When a mower's deck meets a hump, its side walls must slide over and not dig in. Each wall is 4 mm steel, and its lower edge needs a runner. Heights are from that edge; lengths run back from the wall's front end.

- The edge is level from 62 to 587 back. Ahead of 62 it rises at 30 degrees to the front end, with a 5 mm radius at the bend.
- At the lowest cut, the edge stands 23 mm above the ground.
- Frame plates pass 7 mm outside the wall, so nothing may stand out on that side.
- Inside, blades sweep 7 mm above the edge, to within 10 mm of the wall.
- Load: half the machine, 2,200 N, on one spot, while sliding over stones and kerbs.
- 600 a year.

A strip of 5 mm S235, 24 mm wide, is folded once by 30 degrees and welded under the wall's edge. It follows the edge for its whole 587 mm, so the front end works as a ski tip and the fold matches the wall's radius.

The strip lies flush with the wall's outside and reaches 20 mm inward, because the frame leaves no room outside. Its top is level with the edge, so the blades still pass 7 mm above it. Its underside is 5 mm below the edge and keeps 18 mm off the ground at the lowest cut.

At worst, 2,200 N bears on 50 mm of its inner edge, 20 mm from the wall. That is 44 N m on a 50 × 5 mm section, or 210 MPa, just under the yield point of S235.

The strip is too long for a deburring drum, so its edges are brushed to 0.3 mm before folding. It is coated with the deck.

The model, in build123d:

```python
"""Deck skid."""

from functools import cache
from math import radians, tan
from build123d import *

EDGE_BREAK = 0.3  # brushed by hand onto the cut edges of outer sheets that are too long to tumble
DECK_T = 4
PLATE = 5
DECK_LOW = 38
DECK_Y = (230, 1000)
SKID_W, SKID_Y, SKID_ANGLE = 24, (405, 930), 30


def outline(plane, corners):
    """A face through corners; a third number rounds that corner."""
    with BuildSketch(plane) as sketch:
        with BuildLine():
            Polyline([c[:2] for c in corners], close=True)
        make_face()
        for c in corners:
            if c[2:]:
                fillet(sketch.vertices().sort_by_distance(c[:2])[0], c[2])
    return sketch.sketch


def folded(line, t):
    """Corners of a folded section: the metal lies left of line; the inside radius is t, or a corner's third number."""
    ways = [(Vector(b[:2]) - Vector(a[:2])).normalized() for a, b in zip(line, line[1:])]
    near, far = [], []
    for c, a, b in zip(line, ways[:1] + ways, ways + ways[-1:]):
        across = Vector(-a.Y - b.Y, a.X + b.X) * t / (1 + a.dot(b))
        turn, r = a.cross(b).Z, c[2] if c[2:] else t
        radii = [(), ()] if abs(turn) < 1e-6 else [(r + t,), (r,)] if turn > 0 else [(r,), (r + t,)]
        near.append((*c[:2], *radii[0]))
        far.append((c[0] + across.X, c[1] + across.Y, *radii[1]))
    return near + far[::-1]


def prism(plane, corners, start, end, mode=Mode.ADD):
    """An outline extruded from start to end along the plane's normal."""
    extrude(outline(plane.offset(start), corners), end - start, dir=plane.z_dir, mode=mode)


def break_edges(sheet, t):
    """Chamfers outline and slots on both faces of a sheet t thick; round holes stay square, for screws and clinch nuts."""
    normals = {}
    for face in sheet.faces():
        for edge in face.edges():
            normals.setdefault(edge, []).append(face.normal_at(edge @ 0.5))
    sharp = [edge for edge, beside in normals.items() if beside[0].dot(beside[-1]) < 0.9]
    chamfer([edge for edge in sharp if not edge.is_closed and abs(edge.length - t) > 0.01], EDGE_BREAK)


def about(size, middle=0):
    return middle - size / 2, middle + size / 2


YZ = Plane.YZ
WALL_END = DECK_Y[1] - 2 * DECK_T
SKID_NOSE = (WALL_END, DECK_LOW + (WALL_END - SKID_Y[1]) * tan(radians(SKID_ANGLE)))


@cache
def make_deck_skid(brushed=True):
    """Rides over humps and keeps the wall's edge out of the ground. The level edge is at z = 38 and the wall's front end at y = 992; y points forward."""
    with BuildPart() as p:
        prism(YZ, folded([SKID_NOSE, (SKID_Y[1], DECK_LOW), (SKID_Y[0], DECK_LOW)], PLATE), *about(SKID_W))
        if brushed:
            break_edges(p, PLATE)
    return p.part


result = make_deck_skid()
```
